All lines from the cabinet enter the robot through one removable plate on the back of its base. Take y across from the middle and z up from the floor.

The casting's opening runs over y ±84, z 22 to 108. Six M5 threads surround it at y -92, 0 and 92, z 14 and 120. The milled seat ends at y ±99, z 7 and 127. The plate rests on 2 mm spacers in a foam gasket.

It carries, the sockets mounted from behind:
- a power socket: barrel 63.5, flange 70 square, four M4 on a 55.6 square;
- a signal socket: barrel 44.45, flange 51 square, four M3 on a 39.7 square;
- two M14 air unions with nuts 17 across flats;
- an M6 earth stud.

Plugs are pushed and pulled by hand. Dust and splashes; 300 a year.

Everything behind the plate has to pass an opening of 168 x 86 mm, and that decides the arrangement. The two socket flanges take 121 mm of the width. I put the power socket at y -44, z 65 and the signal socket at y 22, z 56, with 5.5 mm between their flanges and 5 mm from the larger one to the opening's edge. The air unions stand one above the other at y 68, 34 mm apart. The earth stud fits above the signal socket at z 96.

The plate is 3 mm steel sheet, 198 x 120 mm, which covers the seat. A laser cuts the outline and every hole in one go, so a different set of sockets needs only a new cutting file. Barrel holes are 1 mm over size. Powder coat guards against splashes. It also insulates, and coated all over the plate would have no sure earth. So the back is masked round the earth stud's hole before coating, 14 mm across, and the stud's 11 mm washer bears on bare steel. The patch ends 5 mm inside the opening's upper edge, behind the gasket, where splashes don't reach it. A smear of grease over the tightened nut and washer keeps it from rusting.

The model, in OpenSCAD:

```openscad
// Connector plate, drawn flat: x is the brief's y, y is its height z above the floor, and the plate's outer face looks to +z.

$fn = 96;
eps = 0.5;

// Clearance holes for M3 to M6
CLEAR_3 = 3.4;
CLEAR_4 = 4.5;
CLEAR_5 = 5.5;
CLEAR_6 = 6.6;

PLATE_T = 3;
BACK_HALF = 99;
BACK_Z = [7, 127];  // the connector plate's seat
CORNER_R = 6;
SCREW_IN = 7;  // from the plate's rim to its screws

// MIL-DTL-5015, with crimp contacts that snap into the insert
POWER_BARREL = 63.5;
POWER_HOLES = 55.6;
SIGNAL_BARREL = 44.45;
SIGNAL_HOLES = 39.7;

// (y, z)
POWER_AT = [-44, 65];
SIGNAL_AT = [22, 56];
BACK_AIR = [[68, 46], [68, 80]];
BACK_EARTH = [22, 96];
UNION_THREAD = 14;

module panel(u0, u1, v0, v1, r) {
    translate([u0 + r, v0 + r])
        offset(r = r)
            square([u1 - u0 - 2 * r, v1 - v0 - 2 * r]);
}

module hole(d, at) {
    translate([at[0], at[1], -eps])
        cylinder(d = d, h = PLATE_T + 2 * eps);
}

module square_holes(d, centre, across) {
    for (x = [-1, 1], y = [-1, 1])
        hole(d, centre + [x, y] * across / 2);
}

module socket_holes(at, barrel, holes, screw) {
    hole(barrel + 1, at);
    square_holes(screw, at, holes);
}

// Powder coated, but for a bare patch 14 across round the earth stud's hole, on the back (z = 0)
difference() {
    linear_extrude(PLATE_T)
        panel(-BACK_HALF, BACK_HALF, BACK_Z[0], BACK_Z[1], CORNER_R);

    // back screws
    for (x = [SCREW_IN - BACK_HALF, 0, BACK_HALF - SCREW_IN],
         y = [BACK_Z[0] + SCREW_IN, BACK_Z[1] - SCREW_IN])
        hole(CLEAR_5, [x, y]);

    socket_holes(POWER_AT, POWER_BARREL, POWER_HOLES, CLEAR_4);
    socket_holes(SIGNAL_AT, SIGNAL_BARREL, SIGNAL_HOLES, CLEAR_3);

    for (at = BACK_AIR)
        hole(UNION_THREAD + 0.5, at);

    hole(CLEAR_6, BACK_EARTH);
}
```
